The two rotors of a tidal turbine model each need a smooth cover over the metal hub. Sizes are from the point where the blades' axis crosses the rotor's axis.

The customer's lines fix the outside: a barrel 156 mm long along the blades with flat ends, 122 mm thick, reaching 44 mm behind and 58 mm ahead.

Inside is a 66 mm round core whose front face lies 55 mm ahead. A 68 mm cap is screwed to that face and may clamp the cover. Its four M4 screws lie on a 22 mm radius, 60 degrees to either side of the blades' axis. On the same radius, in line with the blades, a key must reach two M6 set screws.

Blade roots 44 mm across pass through the ends and are turned by hand. The rotor runs at up to 150 rpm under water, and must fill and empty by itself. It carries no rotor load.

With only two wanted and a shape that swells both ways, I sinter it in nylon powder, then seal and paint it. Nothing but water pushes on it, so a skin of about 3 mm is enough.

The front wall is exactly 3 mm where it lies on the core, 55 to 58 mm ahead, and the cap clamps it there. It has four 4.5 mm holes for the cap's screws and two 6.6 mm holes for the key, so pitch can be changed with the cover on.

The back is open by 66.5 mm, so the cover slides over the core from the front. The flat ends have 45 mm holes, which leave 0.5 mm round the blade roots as they turn.

Two 6 mm drain holes sit 60 mm out along the blades, one on each side and at opposite ends, so water and air can change places as the rotor turns.

The model, in FreeCAD:

```python
"""Hub fairing. z runs ahead along the rotor's axis and y along the blades, whose axis lies at z = 90, not at the origin."""

import math

import FreeCAD as App
import Part
from FreeCAD import Vector

NACELLE_D = 136
ROTOR_D, HUB_Z = 1000, 90
HUB_ROWS = ((-44, 44, 38), (-38, 80, 46), (-22, 128, 56), (0, 148, 61), (24, 132, 57), (43, 95, 49), (53, 62, 42), (58, 36, 36))  # from the blades' axis, half span, half thickness
HUB_HALF, HUB_WALL = 78, 3
HUB_FRONT = HUB_Z + HUB_ROWS[-1][0]
CAP_HOLE_R = 22
DRAIN_D, DRAIN_Y, DRAIN_Z = 6, 60, -4
CORE_D = 66
CORE_FRONT = HUB_FRONT - HUB_WALL
ROOT_D = 44
CLEAR = {3: 3.4, 4: 4.5, 5: 5.5, 6: 6.6, 8: 9}


def axial(radius, angles, z=0):
    """Places on a bolt circle."""
    return [Vector(radius * math.cos(math.radians(angle)), radius * math.sin(math.radians(angle)), z) for angle in angles]


CAP_SCREW_ANGLES, PITCH_ANGLES = (30, 150, 210, 330), (90, 270)


def hub_skin(wall):
    rows = []
    for z, span, thickness in HUB_ROWS:
        center = Vector(0, 0, HUB_Z + z * (1 - wall / 45))
        row = Part.Wire([Part.Ellipse(center, span - wall, thickness - wall).toShape()])
        row.rotate(Vector(0, 0, 0), Vector(0, 0, 1), 90)
        rows.append(row)
    skin = Part.makeLoft(rows, True, False, False, 8)
    half = HUB_HALF - wall
    return skin.common(Part.makeBox(ROTOR_D, 2 * half, ROTOR_D, Vector(-ROTOR_D / 2, -half, -ROTOR_D / 2)))


fairing = hub_skin(0).cut(hub_skin(HUB_WALL))
fairing = fairing.cut(Part.makeCylinder(CORE_D / 2 + 0.25, CORE_FRONT))
for angles, size in ((CAP_SCREW_ANGLES, 4), (PITCH_ANGLES, 6)):
    for place in axial(CAP_HOLE_R, angles, CORE_FRONT - 1.5 * HUB_WALL):
        fairing = fairing.cut(Part.makeCylinder(CLEAR[size] / 2, 3 * HUB_WALL, place))
fairing = fairing.cut(Part.makeCylinder(ROOT_D / 2 + 0.5, ROTOR_D, Vector(0, -ROTOR_D / 2, HUB_Z), Vector(0, 1, 0)))
for side in (1, -1):
    fairing = fairing.cut(Part.makeCylinder(DRAIN_D / 2, NACELLE_D, Vector(0, side * DRAIN_Y, HUB_Z + DRAIN_Z), Vector(side, 0, 0)))

result = fairing
Part.show(result)
```
